The rear of a vehicle's battery case is open. Design the frame that gives its door something to seal and screw against. Datum: the middle of the case's bottom edge.

The case is a U of folded sheet, 326 mm wide and 124.5 mm high, with 5.3 mm outer radii at the bottom; a flat roof lies across the top. A tray slides out through the frame at 9 mm height. It is 262 mm wide, with its pack reaching 86.7 mm and its handle 90 mm above the datum. The handle stands in the frame's own plane when the tray is home.

The door has four M6 screws, at 148 mm either side and at heights of 21.5 and 97.5 mm. Its front face must stop 6 mm behind the case's edge. It carries a 5 mm foam sheet, 322 mm wide, from 1.5 to 117.5 mm high, to be squeezed by about a third.

Rain and thrown mud. 200 a year.

The foam needs a flat land all round, so the frame is a single flat plate: 2.66 mm S235, laser-cut, welded to the case and roof. Its outline matches the case, with 5.3 mm radii at the lower corners.

The doorway is 270 × 82 mm. That gives the tray 4 mm a side, and the handle 1 mm at the top. Its sill is at 9 mm, level with the tray's underside, so nothing catches on the way out. The foam then has 7.5 mm of land below, 26 mm at the sides and more above. The sill is the narrow place.

The screws enter M6 standoffs, pressed into 8.7 mm holes before welding. They are 6 mm long and stand 3.34 mm proud of the plate. The door stops on them, so the 5 mm foam is squeezed by a third however hard the screws are turned.

The model, in CadQuery:

```python
"""Door frame. Welded all round to the case and the roof; its sill is level with the tray's underside.

The origin is 59.5 mm above the datum, on the face that meets the case. Y is up, and Z points to the door.
"""

import cadquery as cq

SIDES = (-1, 1)
CARCASS_IN = 10
CARCASS_OUT = 7
LUG_H = 15
TRACK_T = CARCASS_IN + CARCASS_OUT + LUG_H
PLATE_THIN = 2.66
BEAM = 50.8
ROLLER_D = 120
ROLLER_Z = TRACK_T + ROLLER_D / 2
CHEEK_DROP = 48
BEAM_BOTTOM = ROLLER_Z + CHEEK_DROP
BEAM_TOP = BEAM_BOTTOM + BEAM
REAR_H = 31.75
DOOR_NUT_D = 8.7
BATTERY_CASE_W = 326
CASE_BOTTOM = 98
DECK_Z = BEAM_TOP + REAR_H
ANGLE_T = 6.35
TRAY_W = 262
TRAY_Z = CASE_BOTTOM + PLATE_THIN + ANGLE_T
HANDLE_H = 81
DOOR_Z = CASE_BOTTOM + 59.5
DOORWAY = (TRAY_W + 8, HANDLE_H + 1)
DOOR_SCREWS = [(a * 148, b * 38) for a in SIDES for b in SIDES]

low, high = CASE_BOTTOM - DOOR_Z, DECK_Z - DOOR_Z

doorway = (
    cq.Workplane("XY", origin=(0, TRAY_Z - DOOR_Z, 0))
    .box(*DOORWAY, PLATE_THIN, centered=(True, False, False))
    .edges("|Z")
    .fillet(3)
)
screw_holes = cq.Workplane("XY").pushPoints(DOOR_SCREWS).circle(DOOR_NUT_D / 2).extrude(PLATE_THIN)

frame = (
    cq.Workplane("XY", origin=(0, low, 0))
    .box(BATTERY_CASE_W, high - low, PLATE_THIN, centered=(True, False, False))
    .edges("|Z and <Y")
    .fillet(2 * PLATE_THIN)
    .cut(doorway)
    .cut(screw_holes)
)

result = frame
```
